A child twists a toy dog's rump half a turn against its chest, and this pivot must hold either end position against 0.32 N m. Measured from the waist centre with z rearward, the chest offers 18.3 mm bores in walls at z −0.25 to −2.45 and −7.2 to −8.4, and the rump has hexagonal openings, 17.7 mm across flats, at the mirrored places. Chest and rump are each split level with the axis, where the hexagons' corners lie, and close round the pivot. A 4 mm ball under the axis at z −4.8 is pushed up with 10 N and rests with its centre 14.3 mm from the axis; two stops in the chest, 14.5 to 15.7 mm out on either side, have their tops 3.55 mm below the axis; leads with plugs of about 10 by 5 mm pass through the middle. It works dry, and we need 100,000 a year.

One end must turn and the other must not, so the front is an 18 mm journal and the rear a hexagon of 17.5 mm across flats. I mould it in acetal, which slides well on the chest's walls. The tool parts along the axis, with one slide for the bore.

The bore is 12 to 12.4 mm, which lets the plugs through and leaves at least 2.5 mm of wall. A disc on each side, z 2.8 to 6.8, sits between the two walls there and keeps chest and rump together. The front disc is 27 mm across, so the resting ball reaches 1.2 mm into it. Two opposite V notches of 80° receive the ball at the two end positions. I estimate a hold of 0.35 N m, to be tested.

The lug is 7 mm wide, so it lies level on either stop, half a turn apart. It reaches out to 17 mm, past the stops' outer edges.

The part in FreeCAD (millimetres):

```python
"""Waist spigot. Along z, which points to the tail; x points down, so the lug on -y lies level"""

import math
import FreeCAD as App
import Part
from FreeCAD import Vector

DRAFT = 0.6
TALL_RIB = 1.2
WAIST_D, WAIST_BORE, WAIST_AF, WAIST_DISC_D, WAIST_LUG = 18, 12, 17.5, 27, (7, 17)
WAIST_RIB, WAIST_DISC = (7.2, 7.2 + TALL_RIB), (2.8, 6.8)  # from the waist, on both sides
BALL_D = 4
NOTCH = 1.2
NOTCH_ANGLE = 80


def polygon(points):
    return Part.Face(Part.makePolygon(points + points[:1]))


def turned(profile):
    """A solid of revolution about z from (radius, z) corners."""
    return polygon([Vector(r, 0, z) for r, z in profile]).revolve(Vector(0, 0, 0), Vector(0, 0, 1), 360)


def polar(r, angle):
    return Vector(r * math.cos(math.radians(angle)), r * math.sin(math.radians(angle)), 0)


def hexagon(af):
    """Flats toward x."""
    return polygon([polar(af / math.sqrt(3), 30 + 60 * k) for k in range(6)])


BALL_R = WAIST_DISC_D / 2 - NOTCH + BALL_D / 2  # the ball's centre, from the waist's axis

(near, far), end, r = WAIST_DISC, WAIST_RIB[1] + 0.3, WAIST_D / 2 - 1

spigot = Part.makeCylinder(WAIST_D / 2, end, Vector(0, 0, -end))
key = hexagon(WAIST_AF).extrude(Vector(0, 0, end))  # keyed in the rump
discs = [turned([(0, s * near), (r, s * near), (d / 2, s * (near + 0.25)), (d / 2, s * (far - 0.25)), (r, s * far), (0, s * far)]) for s, d in ((-1, WAIST_DISC_D), (1, WAIST_DISC_D - 2))]
lug = Part.makeBox(WAIST_LUG[0], WAIST_LUG[1] - WAIST_D / 2, far - near - 0.6, Vector(-WAIST_LUG[0] / 2, -WAIST_LUG[1], -far + 0.3))  # stop lug
spigot = spigot.multiFuse([key, *discs, lug]).removeSplitter()

# V notches of the detent, which holds 0.35 N m
tip = BALL_R - (BALL_D / 2 + 0.02) / math.sin(math.radians(NOTCH_ANGLE / 2))
notch = polygon([Vector(0, 0, 0), polar(BALL_D, -NOTCH_ANGLE / 2), polar(BALL_D, NOTCH_ANGLE / 2)]).extrude(Vector(0, 0, far - near))
notch.translate(Vector(tip, 0, -far))
spigot = spigot.cut(notch).cut(notch.rotated(Vector(0, 0, 0), Vector(0, 0, 1), 180))

bore_r, bore_h = (WAIST_BORE + 0.4) / 2, 2 * (end + 0.1)
bore = Part.makeCone(bore_r, bore_r - bore_h * math.tan(math.radians(DRAFT)), bore_h, Vector(0, 0, end + 0.1), Vector(0, 0, -1))

result = spigot.cut(bore).removeSplitter()
Part.show(result)
```
